Three hundred covers a year are wanted for the motor at a welding robot's elbow, which swings through spatter and may strike a workpiece. The seat is flat and round, 146 mm across with a 116 mm opening, and has three M4 threads, 10 mm deep, on a 132 mm circle at 58°, 178° and 298°. Beyond it the motor projects 49 mm at 58 mm diameter and 23 mm at 67 mm diameter. An encoder plug at 0° reaches 55 mm from the axis, between 25 and 42 mm out. The power plug beside it reaches as far from the axis, but ends 15 mm out. A gasket takes up 0.8 mm, and the cover should stay slim, since it passes close to fixtures.

Everything under this cover fits in a cone, so it stays round: 144 mm across at the seat, 116 at the face and 58 high. The tightest place is the outer corner of the encoder plug, where the inside radius is about 57 mm against 55. Over the motor's end 5 mm remain.

A356, sand-cast with a wall of about 4.5 mm, takes a knock that would dent thin sheet, and the pattern is simple. The taper serves as draft, and the outer edge is rounded to 6 mm so that it slides off a fixture.

The screws stand only 6 mm inside the rim. Notches 10 mm wide, milled in from the flank, give their heads an 8 mm thick foot without ears outside the seat. Inside, each notch is backed by a boss, and all three lie well away from the plugs.

The model, in build123d:

```python
"""Elbow cap."""

import math
from collections import namedtuple
from build123d import *

WORLD = Location()
STOCK = 3  # left on castings for machining
DRAFT = math.tan(math.radians(1.2))
LEAD_IN = 0.6  # chamfer at the mouth of a seat
POINT = 0.5 / math.tan(math.radians(59))  # length of a drill's point, over its diameter
PITCH = {3: 0.5, 4: 0.7, 5: 0.8, 6: 1, 8: 1.25, 10: 1.5, 12: 1.75, 14: 2}
CLEAR = {3: 3.4, 4: 4.5, 5: 5.5, 6: 6.6, 8: 9, 10: 11, 12: 13.5, 14: 15.5}
MIDDLE = (0, 0)


def spot(way, level, point=MIDDLE):
    place = list(point)
    place.insert("XYZ".index(way[-1]), level)
    return Vector(*place)


def sign(way):
    return -1 if way[0] == "-" else 1


def facing(way, level, point=MIDDLE, turn=0):
    """A frame on that face with its z along the way, and its x turned from the face's first axis toward the second."""
    return Plane(spot(way, level, point), spot(way, 0, polar(1, turn)), spot(way, sign(way))).location


def polar(radius, angle, at=MIDDLE):
    return at[0] + radius * math.cos(math.radians(angle)), at[1] + radius * math.sin(math.radians(angle))


def ring(pcd, count, start=0, at=MIDDLE):
    return [polar(pcd / 2, start + 360 * k / count, at) for k in range(count)]


def grid(us, vs):
    return [(u, v) for u in us for v in vs]


def both(size, at=0):
    return at - size, at + size


def oblong(u0, u1, v0, v1, r):
    return [(u1 - r, v0 + r, r), (u1 - r, v1 - r, r), (u0 + r, v1 - r, r), (u0 + r, v0 + r, r)]


def arcs(circles, inset=0):
    """An outline drawn anticlockwise round circles (u, v, r), hollow where r is negative: each arc's start, middle, end, centre and radius. Tangents join them."""
    circles = [(u, v, r - inset) for u, v, r in circles]
    normals = [math.degrees(math.atan2(b[1] - a[1], b[0] - a[0]) - math.acos((a[2] - b[2]) / math.dist(a[:2], b[:2])))
               for a, b in zip(circles, circles[1:] + circles[:1])]
    out = []
    for (u, v, r), come, go in zip(circles, normals[-1:] + normals, normals):
        sweep = (go - come) % 360 if r > 0 else -((come - go) % 360)
        out.append((*(polar(r, come + sweep * f, (u, v)) for f in (0, 0.5, 1)), (u, v), r))
    return out


def rim(circles, way="Z", level=0, inset=0):
    if len(circles) == 1:
        return Wire.make_circle(circles[0][2] - inset, Plane(facing(way, level, circles[0][:2])))
    bows = [[spot(way, level, p) for p in bow[:3]] for bow in arcs(circles, inset)]
    return Wire([e for a, b in zip(bows, bows[1:] + bows[:1]) for e in (Edge.make_three_point_arc(*a), Edge.make_line(a[2], b[0]))])


def eased(solid, way, ends):
    """The solid with the edges of its end faces rounded: ends are (level, radius)."""
    for level, radius in ends:
        if radius:
            solid = solid.fillet(radius, [e for e in solid.edges() if all(abs((e @ t).dot(spot(way[-1], 1)) - level) < 1e-4 for t in (0, 0.3, 1))])
    return solid


def slab(circles, way, low, high, edges=(0, 0), inset=0, parting=0, draft=DRAFT):
    """An outline drawn out from low to high, drafted both ways from the parting, with rounded edges."""
    levels = [low, parting, high] if draft and low < parting < high else [low, high]
    widest = min(max(parting, low), high)
    solid = Solid.make_loft([rim(circles, way, h, inset + draft * abs(h - widest)) for h in levels], ruled=True)
    return eased(solid, way, zip((low, high), edges))


def prism(circles, way, low, high, edges=(0, 0), inset=0):
    return eased(Solid.extrude(Face(rim(circles, way, low, inset)), spot(way[-1], high - low)), way, zip((low, high), edges))


def half(profile):
    """The half section of a round piece, through corners (r, z) or (r, z, c): c is a chamfer, or a radius if negative."""
    corners, runs = [Vector(p[0], 0, p[1]) for p in profile], []
    for k, p in enumerate(profile):
        c, here = p[2] if len(p) > 2 else 0, corners[k]
        back, on = ((corners[(k + step) % len(corners)] - here).normalized() for step in (-1, 1))
        angle = math.radians(back.get_angle(on)) / 2
        leg = c if c >= 0 else -c / math.tan(angle)
        crown = [here + (back + on).normalized() * (c - c / math.sin(angle))] if c < 0 else []
        runs.append([here + back * leg, *crown, here + on * leg] if c else [here])
    edges = []
    for run, after in zip(runs, runs[1:] + runs[:1]):
        if len(run) > 1:
            edges.append(Edge.make_line(*run) if len(run) == 2 else Edge.make_three_point_arc(*run))
        edges.append(Edge.make_line(run[-1], after[0]))
    return Face(Wire(edges))


def spun(profile, place=WORLD):
    return Solid.revolve(half(profile), 360, Axis.Z).moved(place)


class Flat(namedtuple("Flat", "way level box high wall frame", defaults=(STOCK + 2, None, WORLD))):
    """A face cut to its level within box (u0, u1, v0, v1); wall is the side of the box, 0 to 3, at which the cut ends in a step."""

    def solids(self):
        u0, u1, v0, v1 = self.box
        corners = [spot(self.way, self.level, p) for p in ((u0, v0), (u1, v0), (u1, v1), (u0, v1))]
        return [Solid.extrude(Face(Wire.make_polygon(corners)), spot(self.way, sign(self.way) * self.high)).moved(self.frame)]


class Bore(namedtuple("Bore", "way top floor d points fit led", defaults=([MIDDLE], False, True))):
    """Round seats from top to floor; a fit is H7 and has a lead-in, unless it is entered from its other end."""

    def solids(self):
        r, depth, c = self.d / 2, abs(self.top - self.floor), LEAD_IN * (self.fit and self.led)
        profile = [(0, 0), (r + c, 0), *([(r, -c)] if c else []), (r, -depth), (0, -depth)]
        return [spun(profile, facing(self.way, self.top, p)) for p in self.points]


class Notch(namedtuple("Notch", "way top floor d runs")):
    """Slots d wide, each from a round end out through the edge: runs are (from, to)."""

    def solids(self):
        return [prism([(*a, self.d / 2), (*b, self.d / 2)], self.way, *sorted((self.top, self.floor))) for a, b in self.runs]


class Drill(namedtuple("Drill", "way top points d depth reamed", defaults=(False,))):
    def solids(self):
        r = self.d / 2
        return [spun([(0, 0), (r, 0), (r, -self.depth), (0, -self.depth - POINT * self.d)], facing(self.way, self.top, p)) for p in self.points]


class Tap(namedtuple("Tap", "way top points d depth fine frame", defaults=(None, WORLD))):
    """Metric threads, drilled three pitches deeper than they are tapped."""

    @property
    def pitch(self):
        return self.fine or PITCH[self.d]

    @property
    def core(self):
        return round(self.d - self.pitch + 0.001, 1)

    @property
    def drilled(self):
        return self.depth + 3 * self.pitch

    def solids(self):
        r, c = self.d / 2, self.core / 2
        profile = [(0, 0), (r, 0), (r, -self.depth), (c, -self.depth), (c, -self.drilled), (0, -self.drilled - POINT * self.core)]
        return [spun(profile, self.frame * facing(self.way, self.top, p)) for p in self.points]

    def threads(self):
        return [{"male": False, "d": self.d, "pitch": self.pitch, "from": list(spot(self.way, self.top, p)),
                 "to": list(spot(self.way, self.top - sign(self.way) * self.depth, p))} for p in self.points]


def cut(*features):
    """Takes the features out of the part that is being built."""
    for feature in features:
        add(feature.solids(), mode=Mode.SUBTRACT)


def cast_piece(outside, room, cuts):
    with BuildPart() as casting:
        add(outside)
        add(room, mode=Mode.SUBTRACT)
        cut(*cuts)
    return casting.part


CAP3_R = 72
CAP3_FACE_R = 58
CAP3_SCREWS = ring(132, 3, 58)
REAR_LID = (-66, 66, 71, 191)
REAR_SCREWS = grid(both(61), (92, 170))
PLUGS_AT = grid(range(-44, 33, 19), (150,))  # plugs behind the housing's rear cover, not under this one
Cap = namedtuple("Cap", "base face high edge screws size foot")
CAP_WALL = 4.5
ELBOW_CAP = Cap([(0, 0, CAP3_R)], [(0, 0, CAP3_FACE_R)], 58, 6, CAP3_SCREWS, 4, 8)
REAR_CAP = Cap(oblong(*REAR_LID, 16), [(u, v, r - 2) for u, v, r in oblong(*REAR_LID, 16)], 19, 10, REAR_SCREWS, 4, 8)
REAR_GLAND = PLUGS_AT[0]
REAR_GLAND_M = 16
REAR_GLAND_SEAT = REAR_CAP.high - 1.5
NOTCH = {3: 8, 4: 10, 5: 12}


def notch_run(cap, screw):
    edge = rim(cap.base).closest_points(Vector(*screw))[0]
    out = Vector(*screw) + (edge - Vector(*screw)).normalized() * 16
    return screw, (round(out.X, 1), round(out.Y, 1))


def cap_cuts(cap):
    box = rim(cap.base, inset=-6).bounding_box()
    cuts = [Flat("-Z", 0, (box.min.X, box.max.X, box.min.Y, box.max.Y)), Drill("-Z", 0, cap.screws, CLEAR[cap.size], cap.foot + 0.5),
            Notch("+Z", cap.high, cap.foot, NOTCH[cap.size], [notch_run(cap, screw) for screw in cap.screws])]
    if cap is REAR_CAP:
        cuts += [Bore("+Z", cap.high + 1, REAR_GLAND_SEAT, 24, [REAR_GLAND]), Tap("+Z", REAR_GLAND_SEAT, [REAR_GLAND], REAR_GLAND_M, 9, 1.5)]
    return cuts


def cap_body(cap, wall=0):
    top, band = cap.high - wall, cap.foot - 2
    wires = [rim(cap.base, "Z", -STOCK - wall, wall * 1.1 - 0.3), rim(cap.base, "Z", band, wall * 1.1), rim(cap.face, "Z", top, wall * 0.9)]
    return eased(Solid.make_loft(wires, ruled=True), "Z", [(top, max(cap.edge - wall, 2))])


def cap_room(cap):
    bosses = [slab([(*p, NOTCH[cap.size] / 2 + 3.6 + DRAFT * cap.high)], "Z", -STOCK - CAP_WALL - 1, cap.high, parting=cap.high) for p in cap.screws]
    if cap is REAR_CAP:
        bosses.append(slab([(*REAR_GLAND, 16)], "Z", REAR_GLAND_SEAT - 5.5, cap.high, parting=cap.high, draft=0.3))
    return cap_body(cap, CAP_WALL).cut(*bosses)


cap = ELBOW_CAP

result = cast_piece(cap_body(cap), cap_room(cap), cap_cuts(cap))
```
